The handset of a toy needs a door over its two AA cells. Datum: middle of the cell bay on the handset's outer back face; x along the cells, y across, depth inward.

- The back has a recess 78.3 x 51.3 mm and 1.5 deep, with 3 mm corners, centred at y 7. The door should lie flush in it.
- It covers the bay, 51.6 x 29.8 mm, and a finger scoop that reaches y 29.4.
- The cells, up to 14.5 mm thick, have their axes 10 mm deep, and mustn't rattle.
- Screw points lie at x ±34.5, y 0, in round wells 7 mm wide and 3.2 deep.
- It must open only with a tool. The 2.2 x 6.5 screws have 4.2 mm heads and must stay in the door when loosened, held by 4.5 mm washers behind it. A pocket in the floor of each well, 4.9 mm wide and 0.5 deep, takes the washer.
- Children drop the handset.
- 100,000 a year.

A flush door in a 1.5 mm recess is a 1.5 mm plate, here 78 x 51 mm, with 0.15 mm of air all round. I mould it in ABS, which takes drops well.

The screws need more depth than the plate has. Two 6.8 mm bosses run 3.2 mm deep, down to the floor of the wells. Each has a 4.6 mm counterbore, 1.9 deep, that sinks the screw head below the surface and leaves 1.3 mm under it. The 2.45 mm hole passes the thread but not the washer behind, so a loosened screw stays with the door.

The largest cells come to within 10 - 7.25 = 2.75 mm of the outer face. Three ribs across them reach 2.6 mm, so such a cell can move outward by only 0.15 mm before it is caught. The ribs also stiffen the plate where the bay leaves it unsupported.

CAD program (OpenSCAD, mm):

```openscad
// Battery door.

$fn = 96;

WALL = 1.5;
RIB = 1.1;
PLAY = 0.25;  // on the diameter of a screw's clearance hole
SMALL = [2.2, 6.5, 4.2, 1.75];
REMOTE_BACK = 17;
AA_Z = -7;
DOOR_HALF = [39, 25.5];
DOOR_OFF = 7;
DOOR_SCREW_X = 34.5;
DOOR_T = 1.3;
DOOR_SEAT = 1.9 - REMOTE_BACK;
EPS = 0.01;

seat = DOOR_SEAT + REMOTE_BACK;

module rounded_rectangle(size, r) {
    offset(r = r)
        square([size[0] - 2 * r, size[1] - 2 * r], center = true);
}

module screw_places() {
    for (x = [-DOOR_SCREW_X, DOOR_SCREW_X])
        translate([x, 0, 0])
            children();
}

module door() {
    difference() {
        union() {
            translate([0, DOOR_OFF, 0])
                linear_extrude(WALL)
                    rounded_rectangle(2 * DOOR_HALF, 3);
            screw_places()
                cylinder(r = 3.4, h = seat + DOOR_T);
        }
        screw_places() {
            cylinder(r = SMALL[2] / 2 + 0.2, h = 2 * seat, center = true);
            translate([0, 0, -EPS])
                cylinder(d = SMALL[0] + PLAY, h = seat + DOOR_T + 2 * EPS);
        }
    }

    // keep the cells from rattling
    for (x = [-20, 0, 20])
        translate([x - RIB / 2, -12, 1])
            cube([RIB, 24, REMOTE_BACK + AA_Z - 7.4 - 1]);
}

door();
```
